A worm closes each finger of a prosthetic hand through this gear. It must push the finger shut positively, but let it fold away when its back is knocked. 800 a year.
- Datum: the wheel's axis, angles anticlockwise; the finger closes clockwise through 90 degrees.
- Worm: hardened steel, one start, module 0.6, 7.2 mm pitch and 8.4 mm outside diameter, 12.6 mm away. Its mesh moves from 85 to 175 degrees on the wheel.
- Finger: a 3.97 mm shaft, and a 3 mm cross pin at radius 6, 30 degrees, which must be free to leave clockwise.
- A bought tolerance ring, 4 x 4.5 x 2 mm, grips the shaft and slips at 0.2 N m.
- A fixed 2 mm pin at radius 4.7 passes from 235 to 325 degrees.
- A fork with a 4.25 mm gap straddles the wheel.
- Torque 1.0 N m, 4.4 N m in an overload. Thin grease.

Against a hardened steel worm the wheel should be the softer partner, so it is phosphor bronze. A 30:1 ratio with one start means 30 teeth. They are hobbed with a throat, so each tooth wraps the worm and bears over the full 4 mm width; at 1.0 N m the tooth force is 111 N.

The finger uses only part of a turn. I mill the rim away from 222 degrees round to 30 and leave a hub of 3.55 mm radius, which passes the fixed pin by 0.15 mm. The cut at 30 degrees goes through the middle of the cross pin's hole and leaves a half-round, open seat. It pushes the pin when closing, and the pin can leave it when the finger is knocked. About 0.7 mm of metal remains between seat and tooth roots.

For opening, the bore has a groove 4.5 mm across and 2.2 mm wide. The tolerance ring springs into it between two 0.9 mm lands and can't creep out along the shaft.

The model, in CadQuery:

```python
"""Worm wheel. It shuts the finger through the drive pin, which lies in an open seat, and opens it through the slip ring in its bore.
A knock or lean on the finger's back slips the ring, and the finger folds away; the next grip brings the seat up to the pin again."""

import math
import cadquery as cq

LEAD_IN = 0.3
BOND = 0.03
MODULE, TEETH, WORM_PITCH_D, PRESSURE_ANGLE, BACKLASH = 0.6, 30, 7.2, 20, 0.06
LEAD = math.pi * MODULE
WHEEL_R, WHEEL_W, WHEEL_THROAT = MODULE * TEETH / 2, 4, 0.35
CENTRES = WHEEL_R + WORM_PITCH_D / 2
WORM_D = WORM_PITCH_D + 2 * MODULE
SHAFT_D = 4
DRIVE_PIN_D = 3
DRIVE_PIN_R = 6
DRIVE_PIN_HOLE = DRIVE_PIN_D + BOND
WHEEL_PIN_ANGLE = 30
SECTOR_TO = 222
SECTOR_CORNER_R = 1.05
WHEEL_HUB_R = 3.55
SLIP_D = 4.5
SLIP_GROOVE_W = 2.2


def polar(radius, angle):
    return radius * math.cos(math.radians(angle)), radius * math.sin(math.radians(angle))


def pin_bore(at, d, width):
    """Along z through a part of that width, with a lead-in on both faces."""
    r, end = d / 2, width / 2
    return (
        cq.Workplane("XZ")
        .polyline([
            (0, -end), (r + LEAD_IN, -end), (r, -end + LEAD_IN),
            (r, end - LEAD_IN), (r + LEAD_IN, end), (0, end),
        ])
        .close()
        .revolve(360, (0, 0), (0, 1))
        .translate((*at, 0))
    )


def groove_width(d):
    """Width of the worm's tooth space on diameter d."""
    return LEAD / 2 + BACKLASH / 2 + (d - WORM_PITCH_D) * math.tan(math.radians(PRESSURE_ANGLE))


def flank(radius, z, side):
    """The angle from a tooth's middle to the flank that the worm generates, on that radius and z off the wheel's middle plane."""
    angles = []
    for a in range(-30, 31):
        up, across = polar(radius, a)
        reach = math.hypot(CENTRES - up, z)
        if reach <= WORM_D / 2 + MODULE / 4:
            thread = side * (groove_width(2 * reach) - BACKLASH) / 2 + LEAD * math.asin(z / reach) / math.tau
            angles.append(side * (a - math.degrees((across - thread) / WHEEL_R)))
    return side * min(angles)


def wheel_teeth(z):
    """The teeth's section at z, with a tooth on +x; tips and roots rise round the worm toward both faces."""
    tip = WHEEL_R + MODULE + WHEEL_THROAT * (2 * z / WHEEL_W) ** 2
    root = CENTRES - math.sqrt((WORM_D / 2 + MODULE / 4) ** 2 - z ** 2)
    pitch = 360 / TEETH
    waist = 0.45 * root + 0.55 * tip
    rear, front = ([flank(root + MODULE / 3, z, s), flank(waist, z, s), flank(tip, z, s)] for s in (-1, 1))
    section = cq.Workplane("XY", origin=(0, 0, z)).moveTo(*polar(root, rear[0]))
    for k in range(TEETH):
        at = k * pitch
        section = (
            section
            .threePointArc(polar(waist, at + rear[1]), polar(tip, at + rear[2]))
            .lineTo(*polar(tip, at + front[2]))
            .threePointArc(polar(waist, at + front[1]), polar(root, at + front[0]))
            .lineTo(*polar(root, at + pitch + rear[0]))
        )
    return section.close().val()


def sector_gap(start):
    """The part of the wheel that is milled away, where the fixed pin passes."""
    reach = 2 * WHEEL_R
    span = start + 360 - SECTOR_TO
    return (
        cq.Workplane("XY")
        .moveTo(*polar(WHEEL_HUB_R, SECTOR_TO))
        .lineTo(*polar(reach, SECTOR_TO))
        .lineTo(*polar(reach, SECTOR_TO + span / 3))
        .lineTo(*polar(reach, SECTOR_TO + 2 * span / 3))
        .lineTo(*polar(reach, start))
        .lineTo(*polar(WHEEL_HUB_R, start))
        .threePointArc(polar(WHEEL_HUB_R, SECTOR_TO + span / 2), polar(WHEEL_HUB_R, SECTOR_TO))
        .close()
        .extrude(WHEEL_W, both=True)
        .edges("|Z")
        .filter(lambda e: math.hypot(e.Center().x, e.Center().y) < WHEEL_R)
        .fillet(SECTOR_CORNER_R)
    )


def wheel_blank():
    """Throated: each tooth wraps the worm and bears along its whole width."""
    sections = [wheel_teeth(k * WHEEL_W / 4) for k in range(-2, 3)]
    return cq.Workplane(obj=cq.Solid.makeLoft(sections)).cut(pin_bore((0, 0), SHAFT_D, WHEEL_W))


result = (
    wheel_blank()
    .cut(pin_bore(polar(DRIVE_PIN_R, WHEEL_PIN_ANGLE), DRIVE_PIN_HOLE, WHEEL_W))
    .cut(sector_gap(WHEEL_PIN_ANGLE))
    .cut(cq.Workplane("XY").circle(SLIP_D / 2).extrude(SLIP_GROOVE_W / 2, both=True))
)
```
